A two-blade folding propeller needs the upper half of its blade grip. The lower half is a hub with a raised block, 52 mm square, in its middle. Your part lies on that block, held by four M6 screws on a 30 mm square. All positions are from the rotor axis.

Each blade turns on a 10 mm shoulder screw, 50 mm from the axis on either side, and swings 99 degrees each way underneath. A 36 mm slip washer lies between blade and plate and should be fully backed. On top, each shoulder screw bears on an 18 mm collar.

At 2,800 rpm a blade pulls outward with 7.0 kN. Hub and plate share this equally, and the two blades pull against each other. It spins in rain and grit, so keep it light. We make 480 a year.

The plate is a tie between two blades that pull 3.5 kN each on it, so a flat strip does the job. I cut it by laser from 5 mm 7075 plate and drill the two pivot holes afterwards, since they carry the blades and need a truer bore than the laser leaves.

It is a straight slot shape, 148 × 48 mm. The width backs the 36 mm washers with 6 mm to spare all round and stays inside the 52 mm block. Across the M6 holes the section is (48 − 13.2) × 5 = 174 mm², which gives 20 MPa. At the pivots the screw presses on 10 × 5 mm, or 70 MPa. Both are low for 7075, which leaves room for fatigue.

Pivot holes are 10.1 mm for the 10 mm shoulders. The round ends leave 24 mm from pivot to edge. The plate is anodised against rain.

The part in FreeCAD (millimetres):

```python
"""Clamp plate."""

import FreeCAD as App
import Part
from FreeCAD import Vector

HUB_SQUARE = 30
HUB_W = 44
PLATE_T = 5
BLADE_PIVOT = 50
BLADE_BOLT_HOLE = 10.1
CLEAR = {3: 3.4, 4: 4.5, 5: 5.5, 6: 6.6, 8: 9}
SIDES = (1, -1)
HUB_SCREWS = [(x * HUB_SQUARE / 2, y * HUB_SQUARE / 2) for x in SIDES for y in SIDES]
PIVOTS = [(0, s * BLADE_PIVOT) for s in SIDES]

r = (HUB_W + 4) / 2
outline = Part.Wire([
    Part.LineSegment(Vector(r, -BLADE_PIVOT, 0), Vector(r, BLADE_PIVOT, 0)).toShape(),
    Part.Arc(Vector(r, BLADE_PIVOT, 0), Vector(0, BLADE_PIVOT + r, 0), Vector(-r, BLADE_PIVOT, 0)).toShape(),
    Part.LineSegment(Vector(-r, BLADE_PIVOT, 0), Vector(-r, -BLADE_PIVOT, 0)).toShape(),
    Part.Arc(Vector(-r, -BLADE_PIVOT, 0), Vector(0, -BLADE_PIVOT - r, 0), Vector(r, -BLADE_PIVOT, 0)).toShape(),
])
plate = Part.Face(outline).extrude(Vector(0, 0, PLATE_T))

for d, spots in ((CLEAR[6], HUB_SCREWS), (BLADE_BOLT_HOLE, PIVOTS)):
    for x, y in spots:
        plate = plate.cut(Part.makeCylinder(d / 2, PLATE_T + 2, Vector(x, y, -1)))

result = plate
Part.show(result)
```
